We need the panel that closes the underside of a wall-hung bathroom cabinet and keeps its two sides at the right distance.

The sides' inner faces are 668 mm apart. Drawer runners on them accept only 12.7 to 13.5 mm beside a 642 mm wide drawer box. Heights are from the sides' feet, depths from the wall. Each side takes connector bolts at depths 98 and 354 mm and 8 mm dowels at 130 and 322 mm, all at height 9 mm. The bolts reach 34 mm from the side to the centres of their 15 mm cams, and the dowels stand out 19 mm. The sides' front edges are at depth 422. A rear rail stands on the panel against the wall, with its foot at height 17. The lower drawer box passes at height 37.

The drawers hang on the sides, so the panel bears only its own weight and the sides' spread. Mopping and drips wet it from below and in front. Yearly need: 10,000.

Length matters most here. The runners accept an opening of 667.4 to 669 mm, so the panel is cut to 668 mm and the connectors pull the sides hard against its ends.

I choose 16 mm moisture-resistant MDF with melamine on both faces. Its own 3.4 kg bends it about 0.4 mm over this span, taking 2,500 N/mm², and the drawer passes 20 mm above it.

The panel is 420 mm deep. With 1 mm tape on the front it ends 1 mm behind the sides' edges, so a small cutting error doesn't show as a step.

Each end has two 8 mm bolt bores, 28 mm deep, and two dowel bores, 21 mm deep. The 15 mm cam pockets open downward, out of sight, and are 12.5 mm deep, which leaves 3.5 mm below the inner face. It is a plain rectangle for saw, bander and drilling machine.

The part in CadQuery (millimetres):

```python
"""Bottom panel. z = 0 is its underside, 1 mm above the sides' feet; y = 0 is the wall, and the front lies toward -y."""

import cadquery as cq

T = 16
EDGING = 1
DEPTH, CABINET_W = 422, 700
SETBACK = 1  # of the boards between the sides, at the front and below
INNER_W = CABINET_W - 2 * T
BOARD_D = DEPTH - SETBACK - EDGING
CAM_D, CAM_DEPTH, CAM_REACH, CAM_BORE = 15, 12.5, 34, 28
DOWEL_D = 8
DOWEL_BORE = 21
CAM_YS, DOWEL_YS = (-98, -354), (-130, -322)

length = INNER_W
depth = BOARD_D
height = T

panel = cq.Workplane("XY").box(length, depth, height, centered=(True, False, False)).translate((0, -depth, 0))

cams = (
    cq.Workplane("XY")
    .pushPoints([(x, y) for x in (CAM_REACH - length / 2, length / 2 - CAM_REACH) for y in CAM_YS])
    .circle(CAM_D / 2)
    .extrude(CAM_DEPTH)
)

# The bores for the bolts and dowels in the left end
end = cq.Workplane("YZ", origin=(-length / 2, 0, 0))
bolts = end.pushPoints([(y, T / 2) for y in CAM_YS]).circle(DOWEL_D / 2).extrude(CAM_BORE)
dowels = end.pushPoints([(y, T / 2) for y in DOWEL_YS]).circle(DOWEL_D / 2).extrude(DOWEL_BORE)

panel = panel.cut(cams)
for bores in (bolts, dowels):
    panel = panel.cut(bores).cut(bores.mirror("YZ"))

result = panel
```
